The grip of our prosthetic hand is driven, and held with the power off, by a worm gear. This request is for its wheel; 26 a year.

The worm is hardened steel, single-start and right-handed, module 1, with a 12 mm pitch diameter and 7 mm tip radius. Its axis crosses the wheel's shaft at right angles, 20 mm away. The ratio must be 28.

Datum is the wheel's middle plane, which holds the worm's axis. The shaft there is a hexagon, 7 mm across flats. Flanged bushes face the wheel 3.6 mm to each side; their flanges are 10 and 11.5 mm wide. The housing's bore is 31.9 mm.

Peak torque is 5.2 N m, at about 10 rpm, some 300 grasps a day. It runs in grease. The hand is overweight, so every gram counts.

The centre distance fixes a 28 mm pitch diameter with 28 teeth. At 5.2 N m the teeth carry 5.2 / 0.014 = 371 N. With a 7 mm face and a form factor of 0.35, one tooth alone sees 371 / (7 × 1 × 0.35) = 151 MPa at its root. I take phosphor bronze, which runs well on hard steel. Sand-cast, it can yield at 130 MPa, so the blank is cut from drawn bar with a yield of at least 250 MPa.

The teeth are throated to wrap the worm. Their curve has a 7 mm radius against the worm's 6 mm pitch radius, so contact stays off the tooth ends. The outside is trimmed to 31.3 mm, which clears the housing by 0.3 mm all round.

The 7 mm width leaves 0.1 mm to each bush. To save mass, the middle is milled to a 2 mm web between a 10.6 mm hub and a 22.6 mm rim, with six 4.5 mm holes.

The hexagon is broached 7.05 mm across flats and carries the torque without a key. The blank is turned and the teeth are hobbed.

The part in CadQuery (millimetres):

```python
"""Worm wheel."""

import math
import cadquery as cq

PLAY = 0.05
CRANK_POSE = 106
MODULE, WHEEL_TEETH, WHEEL_FACE, WORM_PITCH_D, BACKLASH = 1, 28, 7, 12, 0.1
WHEEL_OUTSIDE, HOB_RADIUS = 31.3, 7  # the teeth are throated; a hob larger than the worm keeps the bearing off their ends
WHEEL_WEB, WHEEL_HOLE = (5.3, 11.3, 2), 4.5  # radii and thickness of the web, and six holes in it
WORM_LEAD = math.pi * MODULE
LEAD_ANGLE = math.degrees(math.atan(MODULE / WORM_PITCH_D))  # 4.8 degrees: the worm locks the grip
SHAFT_HEX = 7


def turned(point, angle):
    c, s = math.cos(math.radians(angle)), math.sin(math.radians(angle))
    return (point[0] * c - point[1] * s, point[0] * s + point[1] * c)


WHEEL_PITCH = MODULE * WHEEL_TEETH / 2


def throat(z):
    """How far the teeth rise, so far from the wheel's middle plane."""
    return HOB_RADIUS - math.sqrt(HOB_RADIUS ** 2 - z * z)


def wheel_section(z):
    """Involute teeth, shifted out by the throat and turned by the lead angle; in the middle plane one of them is on +x."""
    shift, base, slope = throat(z), WHEEL_PITCH * math.cos(math.radians(20)), math.tan(math.radians(20))
    root, tip, twist = WHEEL_PITCH - 1.25 * MODULE + shift, WHEEL_PITCH + MODULE + shift, math.degrees(z * math.tan(math.radians(LEAD_ANGLE)) / WHEEL_PITCH)
    involute = lambda r: math.degrees(math.tan(a := math.acos(base / max(r, base))) - a)
    half = lambda r: math.degrees((WORM_LEAD / 2 - BACKLASH + 2 * shift * slope) / 2 / WHEEL_PITCH) + involute(WHEEL_PITCH) - involute(r)
    radii, step, edges = [root + (tip - root) * k / 4 for k in range(5)], 360 / WHEEL_TEETH, []
    at = lambda r, angle: cq.Vector(*turned((r, 0), angle + twist), z)
    for k in range(WHEEL_TEETH):
        rising = [at(r, k * step - half(r)) for r in radii]
        falling = [at(r, k * step + half(r)) for r in reversed(radii)]
        edges += [
            cq.Edge.makeSpline(rising),
            cq.Edge.makeLine(rising[-1], falling[0]),
            cq.Edge.makeSpline(falling),
            cq.Edge.makeLine(falling[-1], at(root, (k + 1) * step - half(root))),
        ]
    return cq.Wire.assembleEdges(edges)


HEX_TURN = 90 - CRANK_POSE  # turns the hexagon and the holes, in degrees from the tooth on +x
WHEEL_HOLES = [turned((sum(WHEEL_WEB[:2]) / 2, 0), HEX_TURN + 30 + 60 * k) for k in range(6)]

inner, outer, web = WHEEL_WEB
teeth = cq.Solid.makeLoft([wheel_section(WHEEL_FACE * k / 4) for k in range(-2, 3)])
blank = cq.Workplane("XY").cylinder(2 * WHEEL_FACE, WHEEL_OUTSIDE / 2)
bore = (
    cq.Workplane("XY")
    .workplane(offset=-WHEEL_FACE)
    .polygon(6, (SHAFT_HEX + PLAY) / math.cos(math.radians(30)))
    .extrude(2 * WHEEL_FACE)
    .rotate((0, 0, 0), (0, 0, 1), HEX_TURN)
)
recess = cq.Workplane("XY").workplane(offset=web / 2).circle(outer).circle(inner).extrude(WHEEL_FACE)
holes = cq.Workplane("XY").pushPoints(WHEEL_HOLES).cylinder(2 * WHEEL_FACE, WHEEL_HOLE / 2)

result = (
    cq.Workplane(obj=teeth)
    .intersect(blank)
    .cut(bore)
    .cut(recess)
    .cut(recess.mirror("XY"))
    .cut(holes)
)
```
